Hollow rotor for a ten-pole servo motor, 3,350 rpm, 14 N m peak. Datum is its front end, mm.

- Front bearing: bore 60, from 0 to 10.
- Stator: bore 68.5, from 25 to 145. Under it lie 20 magnets, 60 x 16 x 3.5, in two rows of ten. Their curved tops are at radius 33.5, and they are slid or laid in and glued.
- Inside, a fixed sleeve of 49.5 reaches to 209.4.
- Drive hub: 53.04, pressed in from 210.4 to 220.4, with two opposite 4 mm dowels at 215.4.
- Around the rear end, from 215, is a fixed ring with a 58 bore.

A 38 mm rod moving at 558 mm/s pumps air in and out of the middle, and that air must get through to the space outside the rotor, in front of and behind the stator. 600 a year.

The rotor carries the magnets' flux as well as torque, so it is plain S355, turned from tube. The 52 bore clears the sleeve by 1.25. Magnet tops at 33.5 put the channel floors at radius 30, which leaves 4 mm of steel behind them.

The ten channels are 16.2 wide and cut one by one on an index. Both ends run out into necks turned to 57, so the cutter passes straight through. The rear neck also turns in the 58 ring with 0.5 to spare.

The rod moves 1,134 mm² x 558 mm/s = 633 cm³/s of air. Forty 6 mm vents, ten in the front neck and thirty in the rear, give 1,131 mm², so the air moves at about 0.6 m/s.

The front seat is ground to 60.03 for a tight bearing, against a 64 collar. The rear is bored 53 for the hub, with 3.98 holes that grip the dowels. Then it is balanced.

The part in build123d (millimetres):

```python
"""Rotor."""

from build123d import *

DOWEL_TIGHT = 0.02
FRONT_TIGHT = 0.03
CARRIER_END_X = 31
STROKE = 152.4
OVERTRAVEL = 2.5
BUMPER_T = 4
BELL_L = 55
BELL_X = CARRIER_END_X + BUMPER_T + OVERTRAVEL + STROKE
BELL_END = BELL_X + BELL_L
CAP_L = 8
CAP_X = BELL_END + OVERTRAVEL + BUMPER_T
HUB_X = CAP_X + CAP_L
FRONT = FRONT_BORE, FRONT_D, FRONT_W, *_ = 60, 78, 10, 4.5, 28  # 61812, clearance C3
ROTOR_X = 50
CORE_L = 120
CORE_X = 75
POLES = 10
MAGNET_W = 16
MAGNET_T = 3.5
MAGNET_FLOOR = 30
HUB_D = 53
HUB_SEAT_L = 10
ROTOR_D, ROTOR_NECK, ROTOR_BORE, ROTOR_L, ROTOR_COLLAR = 64, 57, 52, HUB_X + 1 + HUB_SEAT_L - ROTOR_X, 3
VENT_D, VENTS_Z = 6, (19, 157, 172, 187)
DOWEL_D = 4
DOWEL_X = HUB_X + 1 + HUB_SEAT_L / 2
LOW = (Align.CENTER, Align.CENTER, Align.MIN)
CUT = Mode.SUBTRACT


def rounds(z, *steps, mode=Mode.ADD):
    """Cylinders on the z axis, one after the other from z; each step is (diameter, z of its end)."""
    for d, end in steps:
        with Locations((0, 0, min(z, end))):
            Cylinder(d / 2, abs(end - z), align=LOW, mode=mode)
        z = end


def bevel(size, *rims):
    """Chamfers the round edges (diameter, z) on the z axis."""
    circles = edges().filter_by(GeomType.CIRCLE)
    chamfer([e for e in circles for d, z in rims if abs(2 * e.radius - d) + (e.arc_center - Vector(0, 0, z)).length < 0.2], size)


def side(radius, z, angle=90, across=0):
    """The place at a radius and angle, looking outward, with its x along the axis."""
    return Rot(0, 0, angle - 90) * Location(Plane((across, radius, z), x_dir=(0, 0, 1), z_dir=(0, 1, 0)))


first = CORE_X - ROTOR_X
with BuildPart() as rotor:
    rounds(0, (FRONT_BORE + FRONT_TIGHT, FRONT_W), (ROTOR_D, FRONT_W + ROTOR_COLLAR), (ROTOR_NECK, first), (ROTOR_D, first + CORE_L), (ROTOR_NECK, ROTOR_L))
    rounds(0, (ROTOR_BORE, ROTOR_L - HUB_SEAT_L - 1), (HUB_D, ROTOR_L), mode=CUT)
    bevel(0.5, (FRONT_BORE, 0), (HUB_D, ROTOR_L))
    with Locations(*[side(MAGNET_FLOOR, first + CORE_L / 2, k * 360 / POLES) for k in range(POLES)]):  # magnet channels
        Box(CORE_L, MAGNET_W + 0.2, MAGNET_T, align=LOW, mode=CUT)
    with Locations(*[side(ROTOR_NECK / 2, z, k * 360 / POLES) for k in range(POLES) for z in VENTS_Z]):
        Hole(VENT_D / 2, MAGNET_T)
    with Locations(side(0, DOWEL_X - ROTOR_X, 0)):
        Hole((DOWEL_D - DOWEL_TIGHT) / 2)

result = rotor.part
```
